A battery has to slide into a small tracked vehicle from behind, stay put while driving, and come out by finger and thumb. Packs are 34 wide, 70 to 75 long and 14 to 18 high, with their long edges rounded to 2.5. The tub is 65.2 wide inside. Measured from its floor and forward from its rear face, a sill 10.6 high fills the first 5 mm, two M3 floor screws stand on the centreline at 24.5 and 48.5, and a servo hangs 41.9 above the floor at the front of the bay. Two pairs of nut columns rise from the floor along the side walls, one from 0 to 10 and one from 47.5 to 61.5; their inner faces lie 21 from the centreline. A 72 mm pack should end 10 behind the rear face with its top 34 above the floor. A rib in the hatch that closes the tail stops every pack there. The part should also brace the tub's thin floor and side walls when a hand leans on the deck with 100 N. Fifty are needed a year.

The pack's height varies by 4 mm, so I fix its top and let foam take up the rest. Two rails, 35.6 apart inside, end in sloping lips over the pack's upper edges. A soft strip under the pack, 10 thick and squeezed to 7.4 by a 16 mm pack, presses it up against them. An 18 mm pack squeezes it to 5.4, but a 14 mm one only to 9.4, too little to count on against rattling: such a pack needs a 2 mm plastic strip taped along its underside before it goes in. A second strip on the front wall takes the variation in length. A pack only 70 long squeezes that one to 9.4 too, and needs the same 2 mm on its front end.

The rails flare by 2 a side over the last 8 mm, and a ramp leads the pack from the sill over the strip's thin end.

Three cross ribs, 2 thick and 10.6 high, reach to 0.2 from the tub's walls and stiffen the floor across its width. The 1.6 base lies flat on the floor. The centre bed that carries the foam also holds the two nuts, in side slots. It prints in PLA, base down, without supports.

The part in CadQuery (millimetres):

```python
"""Bottom stiffener. Braces floor and walls and cradles the battery, which a foam pad lifts against the lips of its rails.
The tub's floor lies at z = 12 and its rear face at x = 82.5; x points to the rear."""

import cadquery as cq

M3_HOLE = 3.4
NUT_POCKET = 5.7
NUT_SLOT_T = 4.4
FIT, LEAD = 0.2, 0.4  # push fit and lead-in chamfer
WALL = 2
LAYER = 0.2
REAR_X = 82.5
TUB_Y = 35
TUB_WALL = 2.4
FLOOR_Z = 10
TUB_IN, FLOOR_TOP = TUB_Y - TUB_WALL, FLOOR_Z + WALL
SILL_T = 5
SILL_Z = 22.6
TOWER_HOLE = 9.6
BATTERY_L, BATTERY_W, BATTERY_H, BATTERY_Z = 72, 34, 16, 30  # the bay takes packs 70 to 75 long and 14 to 18 high
BATTERY_GRIP, BATTERY_PLAY = 10, 0.8  # the pack stands out of the tub into the hatch, for finger and thumb
BATTERY_END, BATTERY_TOP = REAR_X + BATTERY_GRIP, BATTERY_Z + BATTERY_H
BATTERY_X = BATTERY_END - BATTERY_L
STRIP_W = 12
STRIP_GAP = 7.4
BED_PAD_L = 40
SKIVE_T = 2
BED_Z, CRADLE_REAR, MOUTH_L, FLARE = BATTERY_Z - STRIP_GAP, REAR_X - SILL_T - FIT, 8, 2
STIFFENER_T, STIFFENER_SCREWS, STIFFENER_RIBS = 1.6, (34, 58), (18, 44, 66)


def block(xs, ys, zs):
    size = [b - a for a, b in (xs, ys, zs)]
    return cq.Workplane("XY").box(*size, centered=False).translate((xs[0], ys[0], zs[0]))


def nut_slot(x, z, length):
    """Room for an M3 nut that slides in from the side, along y."""
    plane = cq.Plane(origin=(x, 0, z), xDir=(0, 1, 0), normal=(0, 0, 1))
    corners = NUT_POCKET / 0.75**0.5
    nut = cq.Workplane(plane).polygon(6, corners).extrude(NUT_SLOT_T)
    tail = cq.Workplane(plane).center(length / 2, 0).rect(length, NUT_POCKET).extrude(NUT_SLOT_T)
    return nut.union(tail)


def bridge(x, z, span, hole=M3_HOLE):
    """Two steps, a layer high each, in the ceiling of a pocket: the printer bridges them round the hole."""
    ceiling = cq.Workplane("XY", origin=(x, 0, z))
    return ceiling.rect(span, hole).extrude(LAYER).union(
        cq.Workplane("XY", origin=(x, 0, z)).rect(hole, hole).extrude(2 * LAYER)
    )


def rail_section(side, flare=0):
    """One rail of the battery's cradle, as (y, z) points; a flare opens it sideways and upward."""
    inner, outer, lip = BATTERY_W / 2 + BATTERY_PLAY + flare, BATTERY_W / 2 + BATTERY_PLAY + WALL + flare / 2, BATTERY_TOP - 2.1 + flare
    section = [(inner, FLOOR_TOP), (outer, FLOOR_TOP), (outer, lip + 4.8), (inner - 3, lip + 4.8), (inner - 3, lip + 3), (inner, lip)]
    return [(side * y, z) for y, z in section]


half, front, throat = BATTERY_W / 2 + BATTERY_PLAY + WALL, BATTERY_X - STRIP_GAP - WALL, CRADLE_REAR - MOUTH_L

stiffener = block((front, CRADLE_REAR), (-half, half), (FLOOR_TOP, FLOOR_TOP + STIFFENER_T))
for side in (-1, 1):
    rail = cq.Workplane("YZ", origin=(front, 0, 0)).polyline(rail_section(side)).close().extrude(throat - front)
    mouth = (
        cq.Workplane("YZ", origin=(throat, 0, 0))
        .polyline(rail_section(side))
        .close()
        .workplane(offset=MOUTH_L)
        .polyline(rail_section(side, FLARE))
        .close()
        .loft(ruled=True)
    )
    stiffener = stiffener.union(rail).union(mouth)
stiffener = stiffener.union(block((front, front + WALL), (-half, half), (FLOOR_TOP, BATTERY_TOP - WALL)))
for x in STIFFENER_RIBS:
    stiffener = stiffener.union(block((x - WALL / 2, x + WALL / 2), (-TUB_IN + FIT, TUB_IN - FIT), (FLOOR_TOP, SILL_Z)))

# The pad's bed; a ramp leads the pack from the sill over the pad's thin edge
pad, crest = throat - BED_PAD_L, BED_Z + SKIVE_T + LEAD
bed = [(pad, FLOOR_TOP), (CRADLE_REAR, FLOOR_TOP), (CRADLE_REAR, SILL_Z - LEAD), (throat + 1, crest), (throat, crest), (throat, BED_Z), (pad, BED_Z)]
stiffener = stiffener.union(cq.Workplane("XZ").polyline(bed).close().extrude(STRIP_W / 2, both=True))

for x in STIFFENER_SCREWS:
    stiffener = (
        stiffener.cut(nut_slot(x, FLOOR_TOP + 3, STRIP_W / 2))
        .cut(bridge(x, FLOOR_TOP + 3 + NUT_SLOT_T, NUT_POCKET))
        .cut(cq.Workplane("XY", origin=(x, 0, FLOOR_TOP)).circle(M3_HOLE / 2).extrude(TOWER_HOLE))
    )

result = stiffener
```
